Please design the removable front of the electrical cabinet on our doner machine, 150 a year.

Datum: the base plate under the middle of the cabinet's mouth; "right" as you face it.
- The mouth is 226 mm wide and 1,048 mm high. The cabinet's floor lies flat on the base plate, which runs 13 mm short of the mouth.
- M4 nuts sit in the cabinet's walls, 8 mm behind the mouth: right wall 64 mm up; left wall 64, 534 and 984 mm up; top wall 83 mm right of the middle.
- Wiring stands up to 20 mm out of the mouth.
- A 120 mm fan (screws on a 105 mm square) blows in, 134 mm up on the middle. The same screws hold its filter over the opening from outside; it is 8 mm thick and has 6 mm slots. Warm air must leave near the top.
- The isolator's 40 mm handle comes through 58 mm left, 434 mm up.
- An M5 earth stud goes 80 mm left, 214 mm up.

It may stand 40 mm out of the mouth. IP20, greasy air, wiped daily.

The front has to clear the wiring, shed what runs down it and come off for service. A shallow pan of 1.5 mm 304 stainless does this, laser-cut and folded on four sides.

It is 230 by 1,050 mm, which leaves 0.5 mm of play round the cabinet. The face stands 27 mm out of the mouth, so the wiring has 5 mm to spare. The top and both sides are 42 mm deep and lap the cabinet by 15 mm, so drips run off outside. The bottom has no lap: one of 15 mm would run 2 mm into the base plate, which begins 13 mm behind the mouth. It is 26 mm deep and stops 1 mm short of the mouth.

Five 4.5 mm holes match the nuts. Low down is a 112 mm opening for the fan with its four screw holes. Near the top are six slots, 105 by 5 mm, so air crosses the whole cabinet. The isolator's hole is 42 mm, 1 mm clear all round its handle. A 4.95 mm hole takes the clinched earth stud.

The model, in CadQuery:

```python
"""Cabinet door, drawn in the machine's coordinates: z is up, the door faces -x, and right as you face it is -y.
The brief's datum, on the base plate's level under the middle of the mouth, lies at (-533, 703, 66)."""

import cadquery as cq

CLEAR = {3: 3.4, 4: 4.5, 5: 5.5, 6: 6.6, 8: 9, 10: 10.5}  # clearance holes, ISO 273
SKIN = 1.5
PLATE = 6
SEAM = 0.2  # gap at a folded corner
EDGE_BREAK = 0.3  # on the cut edges that a hand meets
SHORT_EDGE, SMALL_HOLE = 10, 26  # reliefs and screw holes are deburred too, but drawn square
BEND = 2 * SKIN  # outer radius

STUD_HOLE = 4.95
BED_Z = 60
BED_TOP = BED_Z + PLATE
CABINET_OPEN, DOOR_X, CABINET_Y, CABINET_TOP = -533, -560, (590, 816), 1114  # the machine's moving knife column stops 120 short of the cabinet's right wall (ISO 13854)
CABINET_MIDDLE = sum(CABINET_Y) / 2
DOOR_LAP, DOOR_PLAY, DOOR_SCREW_X = 42, 0.5, CABINET_OPEN + 8
DOOR_OUT = DOOR_PLAY + SKIN
CABINET_FAN = (CABINET_MIDDLE, 200)
DOOR_EARTH = (CABINET_MIDDLE + 80, 280)
ISOLATOR = (CABINET_MIDDLE + 58, 500)
ISOLATOR_D = 40
VENT_LONG = 100  # between the centres of the round ends

Y0, Y1 = CABINET_Y[0] - DOOR_OUT, CABINET_Y[1] + DOOR_OUT
Z0, Z1 = BED_TOP, CABINET_TOP + DOOR_OUT
LIP_X = DOOR_X + DOOR_LAP
BOTTOM_LIP_X = CABINET_OPEN - 1


def channel(plane, v0, v1, lip0, lip1):
    """The folded section: the door's face between v0 and v1, with walls back to x = lip0 and lip1."""
    return (
        plane.moveTo(lip0, v0)
        .lineTo(DOOR_X + BEND, v0)
        .tangentArcPoint((DOOR_X, v0 + BEND), relative=False)
        .lineTo(DOOR_X, v1 - BEND)
        .tangentArcPoint((DOOR_X + BEND, v1), relative=False)
        .lineTo(lip1, v1)
        .lineTo(lip1, v1 - SKIN)
        .lineTo(DOOR_X + BEND, v1 - SKIN)
        .tangentArcPoint((DOOR_X + SKIN, v1 - BEND), relative=False)
        .lineTo(DOOR_X + SKIN, v0 + BEND)
        .tangentArcPoint((DOOR_X + BEND, v0 + SKIN), relative=False)
        .lineTo(lip0, v0 + SKIN)
        .close()
    )


def wall(y0, y1, z0, z1, lip):
    x0 = DOOR_X + BEND
    return cq.Workplane(origin=(x0, y0, z0)).box(lip - x0, y1 - y0, z1 - z0, centered=False)


def is_cut_edge(edge):
    """The long edges of the walls and vents, and the rims of the large holes."""
    if edge.geomType() == "CIRCLE":
        return edge.radius() > SMALL_HOLE / 2
    on_wall = edge.Center().x > DOOR_X + BEND + 0.1
    on_vent = abs(edge.Length() - VENT_LONG) < 0.01
    return edge.Length() > SHORT_EDGE and (on_wall or on_vent)


# The face and its bends, which stop short of the corners
sides = channel(cq.Workplane("XY", origin=(0, 0, Z0 + BEND)), Y0, Y1, LIP_X, LIP_X).extrude(Z1 - Z0 - 2 * BEND)
ends = channel(cq.Workplane("XZ", origin=(0, Y1 - BEND, 0)), Z0, Z1, BOTTOM_LIP_X, LIP_X).extrude(Y1 - Y0 - 2 * BEND)

# The walls run on past the bends and close to a seam
short = SKIN + SEAM
door = (
    sides.union(ends)
    .union(wall(Y0, Y0 + SKIN, Z0 + short, Z1 - short, LIP_X))
    .union(wall(Y1 - SKIN, Y1, Z0 + short, Z1 - short, LIP_X))
    .union(wall(Y0 + short, Y1 - short, Z0, Z0 + SKIN, BOTTOM_LIP_X))
    .union(wall(Y0 + short, Y1 - short, Z1 - SKIN, Z1, LIP_X))
)

# Door screws
right_screws = (
    cq.Workplane("XZ", origin=(0, CABINET_Y[0], 0))
    .pushPoints([(DOOR_SCREW_X, 130)])
    .circle(CLEAR[4] / 2)
    .extrude(12, both=True)
)
top_screws = (
    cq.Workplane("XY", origin=(0, 0, CABINET_TOP))
    .pushPoints([(DOOR_SCREW_X, CABINET_Y[0] + 30)])
    .circle(CLEAR[4] / 2)
    .extrude(12, both=True)
)
left_screws = (
    cq.Workplane("XZ", origin=(0, CABINET_Y[1], 0))
    .pushPoints([(DOOR_SCREW_X, z) for z in (130, 600, 1050)])
    .circle(CLEAR[4] / 2)
    .extrude(12, both=True)
)
door = door.cut(right_screws).cut(top_screws).cut(left_screws)

# Openings in the face: fan, earth stud, isolator
face = cq.Workplane("YZ", origin=(DOOR_X, 0, 0))
door = (
    door.cut(face.center(*CABINET_FAN).circle(112 / 2).extrude(12, both=True))
    .cut(face.center(*CABINET_FAN).rarray(105, 105, 2, 2).circle(CLEAR[4] / 2).extrude(12, both=True))
    .cut(face.center(*DOOR_EARTH).circle(STUD_HOLE / 2).extrude(12, both=True))
    .cut(face.center(*ISOLATOR).circle((ISOLATOR_D + 2) / 2).extrude(12, both=True))
)

# vents
vents = (
    face.pushPoints([(CABINET_MIDDLE, z) for z in range(1020, 1081, 12)])
    .slot2D(VENT_LONG + 5, 5)
    .extrude(12, both=True)
)
door = door.cut(vents)

# A piece too large or too limp for the tumbler: the deburring brush breaks its cut edges on both sides
result = door.edges().filter(is_cut_edge).chamfer(EDGE_BREAK)
```
